Inside a sealed cabinet, hollow shelf uprights stand against each side wall. The floor panel stops at the uprights' inner face, which leaves an open gap along the wall. A ledge closes this gap at floor level, and the same piece caps the uprights at their upper ends.

- The gap between the floor's edge and the side wall is 20.8 mm.
- The wall has return lips at front and rear, with 641 mm free between them.
- The floor's edge is folded down 58.8 mm, and the ledge can be joined to that face.
- The uprights stand on the ledge, which must lie level with the floor.
- Seams are filled with sealant afterwards, so gaps must be small.
- Four per cabinet, 2,000 a year.

An angle does this with one bend. The level leg is 20.8 mm wide and bridges the gap from the floor's edge to the wall. The other leg is 22 mm and laps the floor's folded edge, which gives room for spot welds. At the upper position the same leg points up and stiffens the ledge.

The length is 640.6 mm, so the ledge drops between the wall's lips with 0.2 mm at each end, little enough for sealant to bridge. Behind each lip, though, the folded wall forms a pocket that the level leg does not reach, and an opening of about 11 x 20 mm stays at each end. That is no small gap: at floor level both openings must be plugged with non-sag sealant, or the ledge does not close the floor. I use 1.2 mm DC01, which welds readily to a steel wall and floor, laser cut, folded and powder coated with the shell. The 22 mm leg also has five 3.5 mm holes at 120 mm pitch.

CAD program (build123d, mm):

```python
"""Side ledge, drawn on its side: the level leg stands along z, from the floor's edge (z = 0) to the wall.
The 22 mm leg lies flat along y, which points down at the floor and up at the upper position; x runs along the wall from mid-length."""

from build123d import *

WIDTH = 600
DEPTH = 690
INNER_W = 556
SKIN = 1.2
TRIM = 25
LIP = 12
JAMB = (WIDTH - INNER_W) / 2
LEDGE_H = 22
LEDGE_PITCH = 120


def folded(t, *points, bend=1):
    """Section of sheet that lies to the left of a line; bend is the inside radius in thicknesses."""
    line = [Vector(point) for point in points]
    lefts = [Vector(0, 0, 1).cross(b - a).normalized() for a, b in zip(line, line[1:])]
    other = [p + (m + n) * t / (1 + m.dot(n)) for p, m, n in zip(line, lefts[:1] + lefts, lefts + lefts[-1:])]
    with BuildSketch() as section:
        Polygon(line + other[::-1], align=None)
        for p, q, m, n in zip(line[1:], other[1:], lefts, lefts[1:]):
            for corner, radius in zip((q, p) if m.cross(n).Z > 0 else (p, q), (bend * t, bend * t + t)):
                fillet(section.vertices().sort_by_distance(corner)[0], radius)
    return section.sketch


def bar(section, length, plane=Plane.YZ):
    with BuildPart() as part:
        with BuildSketch(plane):
            add(section)
        extrude(amount=length / 2, both=True)
    return part.part


def angle(w, h, t):
    return folded(t, (0, h), (0, 0), (w, 0))


with BuildPart() as part:
    add(bar(angle(LEDGE_H, JAMB - SKIN, SKIN), DEPTH - TRIM - 2 * LIP - 0.4))
    with Locations((0, LEDGE_H - 8)), GridLocations(LEDGE_PITCH, 0, 5, 1):
        Hole(1.75)

result = part.part
```
